- Supports the lower end of a compression spring inside a leg brace and keeps the spring straight.
- Spring: 13 mm outside, 8.8 mm inside, 91.5 mm long when free and about 51.6 mm at its shortest. Force up to 305 N.
- The seat rests on the head of a steel rod, 8 mm in diameter. The rod passes up through it and measures 5 mm over its thread.
- The rod turns under load when the wearer adjusts the brace. The seat should let it slip, so that the spring is not wound up.
- A similar guide enters the spring 20 mm from the other end. The two must never meet.
- The seat slides 12 mm up and down between walls 13.8 mm apart.
- No grease; 5,000 a year.

Acetal slips on a steel head without grease, and a moulded cup gives seat and guide in one piece.

The flange is 13 mm across, like the spring, and 3 mm thick. It spans from the coils to the smaller rod head: 305 N round the head's edge shears it at 305 / (π × 8 × 3) = 4 MPa.

A spring this slender tends to bow, so a stem reaches 20 mm into it. At 8.5 mm it leaves 0.15 mm a side in the coils, and its tip tapers so that they slide on. With 20 mm from the other end as well, 11.6 mm stays free between the stems at the spring's shortest.

The bore is 5.2 mm at the foot and opens upward for draft, which leaves more than 1 mm of wall near the stem's top. One side of the flange is cut flat, 5.9 mm from the axis. The gate's mark lies there, clear of the walls.

The part in OpenSCAD (millimetres):

```openscad
// Spring seat. Rests on the head of the rod

$fn = 96;

cup_d = 13;
cup_flange = 3;
cup_stem_d = 8.5;
cup_stem = 20;
cup_bore = 5.2;
seat_flat = 5.9;  // the seat's gate mark lies on a flat, clear of the walls that it slides past
rocker_h = 1.5;
plunger_h = cup_flange + rocker_h;
eps = 0.01;

// Half section of a spring cup: the flange that the spring presses, and the stem that guides it.
module cup_section() {
    face = cup_flange;
    top = cup_flange + cup_stem;
    polygon([
        [0, 0],
        [cup_d / 2 - 0.05, 0],
        [cup_d / 2, face],
        [cup_stem_d / 2, face],
        [cup_stem_d / 2 - 0.2, top - 0.5],
        [cup_stem_d / 2 - 0.4, top],
        [0, top]
    ]);
}

module cup_bore() {
    length = plunger_h + cup_stem + 4;
    translate([0, 0, -3])
        cylinder(h = length, r1 = cup_bore / 2 - 0.03, r2 = cup_bore / 2 - 0.03 + length * tan(0.55));
}

module seat() {
    difference() {
        rotate_extrude() cup_section();
        translate([seat_flat, -cup_d / 2, -eps])
            cube([cup_d, cup_d, cup_flange + 2 * eps]);
        cup_bore();
    }
}

seat();
```
